- The bar that a person holds to lift a pool robot out of the water by one hand, with wet fingers.
- Datum: middle of the bar, on its axis.
- It spans two handle arms whose faces stand at ±70 mm.
- Each arm has a round spigot that reaches 40 mm inward from its face. The spigot is 24.8 mm across at the face and 24 mm at its end.
- A 4 x 26 mm pin crosses each spigot at ±50 mm, from below. It has to stop the bar from turning and tie the arms together.
- Load: 150 N, at worst in the middle, square to the bar and to the pins. The arms hang on loose pivots at ±167 mm.
- Chlorinated water and full sun.
- 40,000 a year.

With a constant round section between two spigots, the bar needs no mould. It is sawn from extruded PP tube and drilled in a jig. The PP must be a grade stabilised against UV: plain PP turns brittle in full sun, and the bar could then snap in a lift.

The spigots set the bore at 25 mm. A 2.5 mm wall makes the outside 30 mm, which a hand closes round. The length is 140 mm, the distance between the arms.

The loose pivots take little bending, so arms and bar bend as one beam, with 75 × 167 = 12,500 N mm in the middle. The tube's section modulus is 1,372 mm³, so the stress is 9.1 MPa, which PP stands for the short time of a lift.

The two pin holes are 3.9 mm for a 4 mm pin, so they hold it tight. They pass only the lower wall, and the other side stays smooth.

CAD program (CadQuery, mm):

```python
"""Grip. A cross pin from below through each spigot keeps it from turning, and ties the two arms together."""

import cadquery as cq

WALL = 2.5
GRIP_D = 30
GRIP_HALF = 70
GRIP_PIN_D = 4
GRIP_PIN_Z = 50

grip = (
    cq.Workplane("XY")
    .workplane(offset=-GRIP_HALF)
    .circle(GRIP_D / 2)
    .circle(GRIP_D / 2 - WALL)
    .extrude(2 * GRIP_HALF)
)

# the bar lies along z with y up; this plane's own z points down, to where the pins enter
pins = (
    cq.Workplane("XZ")
    .pushPoints([(0, -GRIP_PIN_Z), (0, GRIP_PIN_Z)])
    .circle((GRIP_PIN_D - 0.1) / 2)
    .extrude(GRIP_D)
)

result = grip.cut(pins)
```
